A servo motor drives a robot's main axis through a pinion pushed onto its shaft. The pinion reaches past the shaft's end, so a screw head can't clamp it directly. Design the piece between the two.

Datum: the pinion's free end face.
- The pinion's bore is 22 mm. The face is flat out to 57 mm.
- The shaft ends 9 mm inside the bore and has a central M6 thread.
- The M6 screw is tightened to 14 kN. All of that must reach the pinion, none the shaft's end.
- The screw's head is 10 mm across and 6 mm high. The housing's floor lies 15 mm beyond the datum.
- A key takes the drive torque.
- Up to 3,700 rpm, in grease.
- Yearly need: 300.

The difficulty is the 22 mm hole that the screw's force has to bridge. A flat 5 mm disc, taken as a plate carried at its rim, would see about 1.8 × 14,000 / 5² = 1,000 MPa. That is beyond the 750 MPa yield of hardened and tempered 42CrMo4.

So the washer is stepped. A flange 32 mm across and 5 mm thick bears on the pinion, and a spigot of 21.9 mm fills the bore for 8.5 mm. The screw then bears on 13.5 mm of steel, and the stress falls below 200 MPa. The spigot stops 0.5 mm short of the shaft, so the whole force goes into the pinion. It also centres the washer, which matters at 3,700 rpm.

Flange and screw head together take 11 of the 15 mm. The part is turned from bar, drilled 6.6 mm, parted off and blackened.

CAD program (CadQuery, mm):

```python
"""Pinion washer. z = 0 is the motor's mounting face; the pinion's free end face lies at z = 54, and z runs on toward the housing's floor."""

import cadquery as cq

LEAD = 0.5  # lead-in chamfer of seats and spigots
SCREW_CLEAR = 6.6  # ISO 273 hole for the M6 end screw
MOTOR_SHAFT, MOTOR_REACH = 22, 45
J1_GEAR_Z = 160
J1_MOTOR_Z = 212
J1_PINION_END, WASHER_D, WASHER_T = J1_MOTOR_Z - J1_GEAR_Z + 2, 32, 5
START = MOTOR_REACH + 0.5

spigot = (
    cq.Workplane("XY", origin=(0, 0, START))
    .circle((MOTOR_SHAFT - 0.1) / 2)
    .extrude(J1_PINION_END - START)
    .faces("<Z")
    .edges()
    .chamfer(LEAD)
)

washer = (
    cq.Workplane("XY", origin=(0, 0, J1_PINION_END))
    .circle(WASHER_D / 2)
    .extrude(WASHER_T)
    .edges("%CIRCLE")
    .chamfer(LEAD)
)

result = washer.union(spigot).faces(">Z").workplane(origin=(0, 0, 0)).hole(SCREW_CLEAR)
```
